- Takes torque from a drive tube and turns a mitre gear at the centre of a robot's wrist.
- Datum: the wrist centre, with z back toward the tube.
- Mitre gear: 15 mm bore, z 22 to 35, key 5 × 5 × 10 centred at z 29; a 1 mm shim pack follows.
- Bearings: 15 × 28 × 7 at z 36 to 43, and 15 × 21 × 4 at z 426 to 430. The first takes the gear's thrust.
- Lip seal for a 17 mm shaft at z 44 to 48.
- Round it: a hollow shaft with a 19 mm bore.
- Drive tube: mouth at z 433, 15.04 mm bore back to z 461, then a 16-tooth spline, module 0.8, 25°, to z 484. It slides, and its grease must stay in.
- 12 N m without end, 30 N m at peak; 3,200 rpm.
- 1,000 a year.

The hollow shaft allows 19 mm, so the long middle is 17 mm and runs with 1 mm of air. It also forms the seal's track, and its end at z 43 is the shoulder that bearing, shim and gear are pressed up against. Both ends step down to 15 mm. The spindle is turned from bright bar.

Past the rear bearing a 15 mm pilot carries the tube, with an O-ring groove to keep the grease in. Then comes a waist, where the hob runs out, and 20 mm of spline with a chamfered nose that finds the tube.

The waist is the weakest place. At 10.7 mm, 30 N m gives 16 × 30,000 / (π × 10.72³) = 124 MPa in shear, so the steel is 42CrMo4. Seal track and spline both need a hard skin. They are induction hardened in one pass from track to spline; the spindle is then straightened and ground.

CAD program (build123d, mm):

```python
"""J6 spindle."""

import math
from collections import namedtuple
from build123d import *

PLAY = 0.04
LEAD_IN = 0.4
O_RING_ROOM, O_RING_WIDTH = 1.6, 2.7  # the groove of a 2 mm cord
Key = namedtuple("Key", "width height length sunk")
KEY_5 = Key(5, 5, 10, 3)
Gear = namedtuple("Gear", "module teeth")
SMALL_MITRE_BACK = 36
J5_SPLINE, J6_SPLINE, SPLINE_PLAY = Gear(1.25, 25), Gear(0.8, 16), 0.02  # involute, side fit
SPLINE_ANGLE = 25  # where ISO 4156 has 30
J5_SPINDLE_END = 430
J6_SPINDLE_END = 481
Stub = namedtuple("Stub", "spline length neck pilot pilot_length o_ring")  # from the spindle's end: teeth, the hob's run-out, pilot
J5_STUB, J6_STUB = Stub(J5_SPLINE, 28, 20, 34, 20, 31), Stub(J6_SPLINE, 20, 15, 15, 16, 12)
J5_SHOULDER, J6_SHOULDER = (end - stub.length - stub.neck - stub.pilot_length for end, stub in ((J5_SPINDLE_END, J5_STUB), (J6_SPINDLE_END, J6_STUB)))


def polar(radius, angle):
    return radius * math.cos(math.radians(angle)), radius * math.sin(math.radians(angle))


CUT = Mode.SUBTRACT


def outline(on, points):
    """A sketch through corners (x, y) or (x, y, radius)."""
    if sum(a[0] * b[1] - a[1] * b[0] for a, b in zip(points, [*points[1:], points[0]])) < 0:
        points = points[::-1]
    with BuildSketch(on) as sketch:
        Polygon(*[point[:2] for point in points], align=None)
        for x, y, radius in (point for point in points if len(point) == 3 and point[2]):
            fillet(sketch.vertices().sort_by_distance((x, y, 0))[0], radius)
    return sketch.sketch


def oblong(x0, x1, y0, y1, radius=0):
    return [(x0, y0, radius), (x1, y0, radius), (x1, y1, radius), (x0, y1, radius)]


def revolved(places, profile):
    with BuildPart(mode=Mode.PRIVATE) as lump:
        revolve(outline(Plane.XZ, profile), Axis.Z)
    return [on.location * lump.solid() for on in (places if isinstance(places, list) else [places])]


def turned(places, profile, mode=Mode.ADD):
    """Revolves a profile of (radius, height) about the normal of a plane, or of each of several."""
    add(revolved(places, profile), mode=mode)


def stepped(start, outside, inside=(), edge=LEAD_IN):
    """The profile of a turned piece from its steps (diameter, up to height), with the outer corners chamfered; a third size is the chamfer at that step's far end."""
    def chain(steps):
        heights = [start, *(step[1] for step in steps)]
        return [corner for low, (diameter, high, *own) in zip(heights, steps) for corner in ((diameter / 2, low, edge), (diameter / 2, high, *(own or [edge])))]

    corners, profile = chain(outside) + chain(inside or [(0, outside[-1][1])])[::-1], []
    for a, (*b, size), c in zip([corners[-1], *corners], corners, [*corners[1:], corners[0]]):
        into, out = Vector(*b) - Vector(a[:2]), Vector(c[:2]) - Vector(*b)
        if b[0] and into.cross(out).Z > 0 and 0 < size < min(into.length, out.length):
            profile += [tuple(Vector(*b) - into.normalized() * size)[:2], tuple(Vector(*b) + out.normalized() * size)[:2]]
        else:
            profile.append(tuple(b))
    return profile


def groove(diameter, z0, z1):
    turned(Plane.XY, oblong(diameter / 2, diameter / 2 + 3, z0, z1), CUT)


def keyseat(diameter, key, z):
    """A key's pocket on the +x side of a shaft along z."""
    with BuildSketch(Plane((diameter / 2 - key.sunk, 0, z), (0, 0, 1), (1, 0, 0)), mode=Mode.PRIVATE) as slot:
        SlotOverall(key.length, key.width)
    extrude(slot.sketch, key.height, mode=CUT)


def tip_diameter(gear):
    return gear.module * (gear.teeth + 2)


def spline_flanks(spline, inside=False):
    """Three points on each flank of an involute spline, in order round it, with a gap of the shaft on +x. The shaft's teeth are as deep as a gear's"""
    pitch, angle = spline.module * spline.teeth / 2, math.radians(SPLINE_ANGLE)
    base, radii = pitch * math.cos(angle), [pitch + spline.module * rise for rise in (-0.6 if inside else -1.25, 0, 1.1)]

    def half_gap(radius):
        roll = math.acos(min(base / radius, 1))
        return math.degrees((math.pi * spline.module / 2 + SPLINE_PLAY * (not inside)) / 2 / pitch + math.tan(roll) - roll - math.tan(angle) + angle)

    flank = Edge.make_three_point_arc(*(polar(r, half_gap(r)) for r in (pitch + spline.module * rise for rise in (-0.5, 0.2, 1))))
    centre, reach = flank.arc_center, flank.arc_center.length
    angles = [math.degrees(math.atan2(centre.Y, centre.X) - math.acos((r * r + reach * reach - flank.radius ** 2) / (2 * r * reach))) for r in radii]
    return [[polar(r, 360 * gap / spline.teeth + hand * a) for r, a in zip(radii, angles)][::hand] for gap in range(spline.teeth) for hand in (-1, 1)]


def splined(spline, z0, z1, inside=False):
    """Cuts a spline into a shaft's end, or into a tube's bore."""
    flanks = spline_flanks(spline, inside)
    teeth = Wire([edge for one, other in zip(flanks, [*flanks[1:], flanks[0]]) for edge in (Edge.make_three_point_arc(*one), Edge.make_line(one[-1], other[0]))])
    extrude(Pos(0, 0, z0) * (Face(teeth) if inside else Face(Wire.make_circle(tip_diameter(spline)), [teeth])), z1 - z0, dir=(0, 0, 1), mode=CUT)


SMALL_KEY_Z = 29
SMALL_MITRE_NOSE = 22


def spindle_profile(start, steps, bore, stub, end):
    """A spindle that ends in a pilot, a waisted neck and the spline's blank with its lead-in."""
    module, teeth = stub.spline
    tip, neck, pilot_end = tip_diameter(stub.spline) / 2, module * (teeth / 2 - 1.3), end - stub.length - stub.neck
    profile = stepped(start, [*steps, (stub.pilot, end, 0)], bore)
    corner = profile.index((stub.pilot / 2, end))
    profile[corner:corner + 1] = [(stub.pilot / 2, pilot_end), (neck, pilot_end + stub.pilot / 2 - neck), (neck, end - stub.length - 2.5 * (tip - neck)),
                                  (tip, end - stub.length), (tip, end - module), (tip - module, end)]
    return profile


def stub_teeth(stub, end):
    return end - stub.length - 5.75 * stub.spline.module, end


def pilot_groove(stub, shoulder):
    return stub.pilot + PLAY - 2 * O_RING_ROOM, shoulder + 8, shoulder + 8 + O_RING_WIDTH


J6_SPINDLE_PROFILE = spindle_profile(SMALL_MITRE_NOSE, [(15, SMALL_MITRE_BACK + 7), (17, J5_SPINDLE_END - 4)], [], J6_STUB, J6_SPINDLE_END)
J6_PILOT_GROOVE = pilot_groove(J6_STUB, J6_SHOULDER)

with BuildPart() as part:
    turned(Plane.XY, J6_SPINDLE_PROFILE)
    keyseat(15, KEY_5, SMALL_KEY_Z)
    groove(*J6_PILOT_GROOVE)
    splined(J6_SPLINE, *stub_teeth(J6_STUB, J6_SPINDLE_END))

result = part.part
```
